- Long body of a sealed optical scale. It holds a glass rule and lets a reading head reach in through a slot along one narrow side.
- Datum: y inward from the slotted face, z up from the mounting face. The slot is centred at z 10.5.
- Glass: 770 × 17 × 2 mm, at y 15–32, z 12–14, held by its back edge only, with 2.5 mm rubber cord and elastic glue.
- Moving carriage sweeps y 9.0–25.2, z 3.0–18.4.
- Two rubber lips, 780 mm long: 2.3 mm beads at y 2.6, 6.7 mm either side of the slot's middle, with 1.1 mm necks; their feet lie 4.7 mm from the middle.
- Transport spacers grip the slot's mouth: 9.6 mm wide, flanks 40°, 1.4 mm deep.
- End blocks: four M2.5 screws each, at (6, 3.6), (6, 17.4), (28, 7.1), (28, 17.4), reaching 5.6 mm in.
- Supported at its ends, 804 mm apart; coolant splash.
- 10,000 a year; other lengths later.

One section serves the whole length and later lengths too, so this is an extrusion in aluminium 6063-T6, sawn to 780 mm, milled square at the ends and anodised.

The section is 34 × 21 mm with 2 mm walls, and 1.6 mm under a shallow band on the broad face. The chamber, y 8.4–25.8 and z 2–19, clears the carriage by at least 0.6 mm. Behind it, a 4 mm channel takes the glass against its upper wall and leaves 2 mm for the 2.5 mm cord to wedge in. A small groove frees the glass's corner.

The mouth is a dovetail for the spacers. Behind it, 2.4 mm round grooves hold the lips' beads.

The metal beside the throat and the channel is left solid to take the end screws, tapped 7 mm deep.

The area is about 279 mm², so the housing weighs 0.59 kg. With a second moment of about 16,500 mm⁴ about its weaker axis, it sags some 0.04 mm between its ends when it lies flat, and less with the slot downward.

CAD program (FreeCAD, mm):

```python
"""Housing."""

from math import radians, sin, tan

import FreeCAD as App
import Part
from FreeCAD import Vector

LENGTH, WIDTH, THICK, WALL = 780, 34, 21, 2
MID = THICK / 2
BAND_Y, BAND_W, BAND_DEEP = 15, 13, 0.4
MOUTH_W = 9.6
DOVETAIL_DEEP, DOVETAIL_ANGLE = 1.4, 40  # takes the shipping spacers
THROAT_W, THROAT_FLARE, ROOM_FRONT, ROOM_BACK = 9.4, 1.6, 8.4, 25.8
ROOT_Y, ROOT_Z, ROOT_D = 2.6, 6.7, 2.4  # lip grooves, z from the middle
CHANNEL_W, RIB_W, RELIEF_W = 4, 5.8, 1.2  # glass channel, its lower rib, and a groove that frees the glass's corner
PORTS = [(6, 3.6), (6, 17.4), (28, 7.1), (28, 17.4)]  # M2.5 end screws
PORT_TAP, PORT_DRILL = 7, 8.5
GLASS_T = 2
GLASS_Z = 12
TAP_DRILL = {2: 1.6, 2.5: 2.05, 3: 2.5, 4: 3.3}


def dovetail(depth):
    """Half the width of the housing's mouth at that depth."""
    return MOUTH_W / 2 + depth * tan(radians(DOVETAIL_ANGLE))


def mirrored(points):
    """The same points on the other side of the middle, in reverse order."""
    return [(y, THICK - z) for y, z in reversed(points)]


def arc(points):
    """Arc through three points of the section."""
    return Part.Arc(*[Vector(0, y, z) for y, z in points]).toShape()


glass_top = GLASS_Z + GLASS_T

# Bar with the shallow band along its top
bar = [
    (0, 0),
    (WIDTH, 0),
    (WIDTH, THICK),
    (BAND_Y + BAND_W / 2, THICK),
    (BAND_Y + BAND_W / 2 - BAND_DEEP, THICK - BAND_DEEP),
    (BAND_Y - BAND_W / 2 + BAND_DEEP, THICK - BAND_DEEP),
    (BAND_Y - BAND_W / 2, THICK),
    (0, THICK),
]

# Room, glass channel and the space below the rib
room = [
    (ROOM_FRONT, THICK - WALL),
    (ROOM_BACK, THICK - WALL),
    (ROOM_BACK, glass_top),
    (WIDTH - WALL, glass_top),
    (WIDTH - WALL, glass_top - CHANNEL_W),
    (ROOM_BACK, glass_top - CHANNEL_W),
    (ROOM_BACK, glass_top - CHANNEL_W - RIB_W),
    (WIDTH - WALL, glass_top - CHANNEL_W - RIB_W),
    (WIDTH - WALL, WALL),
    (ROOM_FRONT, WALL),
]

# Mouth, lip grooves and throat
mouth = [
    (0, MID + dovetail(0)),
    (DOVETAIL_DEEP, MID + dovetail(DOVETAIL_DEEP)),
    (ROOT_Y - ROOT_D / 2, MID + ROOT_Z),
]
throat = [
    (ROOT_Y, MID + ROOT_Z - ROOT_D / 2),
    (ROOT_Y, MID + THROAT_W / 2),
    (ROOM_FRONT - THROAT_FLARE, MID + THROAT_W / 2),
    (ROOM_FRONT, MID + THROAT_W / 2 + THROAT_FLARE),
]
groove = [mouth[-1], (ROOT_Y + ROOT_D / 2, MID + ROOT_Z), throat[0]]


def is_rounded(corner):
    """Long edges of the outside, the mouth and the inside, but not of the band or the lip grooves."""
    return (corner.y > ROOT_Y + 1 and corner.z < THICK - 1) or min(corner.y, WIDTH - corner.y) < 0.01


def rounded_path(points, radius):
    """Edges from the first point to the last, with the corners rounded."""
    corners = [Vector(0, y, z) for y, z in points]
    edges = []
    start = corners[0]
    for before, corner, after in zip(corners, corners[1:], corners[2:]):
        if is_rounded(corner):
            back = (before - corner).normalize()
            ahead = (after - corner).normalize()
            half_angle = back.getAngle(ahead) / 2
            setback = radius / tan(half_angle)
            arc_start = corner + back * setback
            arc_middle = corner + (back + ahead).normalize() * (radius / sin(half_angle) - radius)
            arc_end = corner + ahead * setback
            edges.append(Part.makeLine(start, arc_start))
            edges.append(Part.Arc(arc_start, arc_middle, arc_end).toShape())
            start = arc_end
        else:
            edges.append(Part.makeLine(start, corner))
            start = corner
    edges.append(Part.makeLine(start, corners[-1]))
    return edges


outline = Part.Wire(
    rounded_path(mirrored(mouth) + bar + mouth, 0.4)
    + [arc(groove)]
    + rounded_path(throat + room + mirrored(throat), 0.4)
    + [arc(mirrored(groove))]
)
housing = Part.Face(outline).extrude(Vector(LENGTH, 0, 0))

# Relief for the glass's corner
relief_outline = Part.Wire([
    Part.makePolygon([
        Vector(0, WIDTH - WALL - RELIEF_W, glass_top),
        Vector(0, WIDTH - WALL - RELIEF_W, glass_top - RELIEF_W / 2),
        Vector(0, WIDTH - WALL, glass_top - RELIEF_W / 2),
        Vector(0, WIDTH - WALL, glass_top),
    ]),
    arc([
        (WIDTH - WALL, glass_top),
        (WIDTH - WALL - RELIEF_W / 2, glass_top + RELIEF_W / 2),
        (WIDTH - WALL - RELIEF_W, glass_top),
    ]),
])
relief = Part.Face(relief_outline).extrude(Vector(LENGTH, 0, 0))
housing = housing.cut(relief)

# End screws
for x, inward in ((0, 1), (LENGTH, -1)):
    for diameter, depth in ((2.5, PORT_TAP), (TAP_DRILL[2.5], PORT_DRILL)):
        for y, z in PORTS:
            housing = housing.cut(
                Part.makeCylinder(diameter / 2, depth, Vector(x, y, z), Vector(inward, 0, 0))
            )

result = housing.removeSplitter()
Part.show(result)
```
